A passenger's head rests against this cushion while a stair climber tips over each step. It needs a soft core.

The core is glued to a flat plywood board, 178 x 192 mm with 13 mm corners. A vinyl cover, 1 mm thick, is pulled over it and stapled to the board. Take the middle of the board's face as datum, with the 178 mm side running up and down. Four nut flanges, 15 mm across and 1 mm high, lie on that face: two at 21 mm up and two at 64 mm down, each 40 mm left and right. They must not be felt, nor hold the foam off its glue.

Leave no hard edge under the cover. The whole headrest may stand up to 60 mm out from the board's face. 150 a year.

The foam sets both the comfort and the visible shape, as the vinyl only follows it. I mould it as a block with the board's outline, 178 x 192 mm with 13 mm corners, so the cover runs straight down over foam and wood without a step.

It is 37 mm thick. The flanges are then far below the surface, and the headrest stays well inside the 60 mm. The front edge is rounded by 11 mm all round. Vinyl pulls smoothly over such an edge, and the head never meets a corner.

In the back are four round pockets, 16 mm across and 1 mm deep, at the places of the nut flanges. The foam therefore lies flat on the board and the glue holds over the whole face. Moulding gives the rounded edge and the pockets in one step, and every piece fits the same cover pattern.

The model, in CadQuery:

```python
"""Headrest foam. X runs up from the board's middle and Z toward the head; z = 0 is the board's back, so its face, the datum, is at z = 9.
Heights s are measured along the stair climber's column, where the board's middle is at s = 979."""

import cadquery as cq

SIDES = (-1, 1)
PAD_S, PAD, PAD_R, VINYL, PLY = 979, (180, 194, 47), 12, 1, 9
HEAD_SCREWS = [(s, k * 40) for s in (915, 1000) for k in SIDES]
T_NUT = (5.5, 8, 15, 1)  # barrel and flange of a pronged nut M4


def cushion(inset, start):
    """The headrest's rounded block, less inset all round, from that height."""
    return (
        cq.Workplane("XY")
        .workplane(offset=start)
        .rect(PAD[0] - 2 * inset, PAD[1] - 2 * inset)
        .extrude(PAD[2] - inset - start)
        .edges("|Z")
        .fillet(PAD_R + 2 - inset)
        .faces(">Z")
        .edges()
        .fillet(PAD_R - inset)
    )


flanges = (
    cq.Workplane("XY")
    .workplane(offset=PLY)
    .pushPoints([(s - PAD_S, y) for s, y in HEAD_SCREWS])
    .circle((T_NUT[2] + 1) / 2)
    .extrude(T_NUT[3])
)

result = cushion(VINYL, PLY).cut(flanges)
```
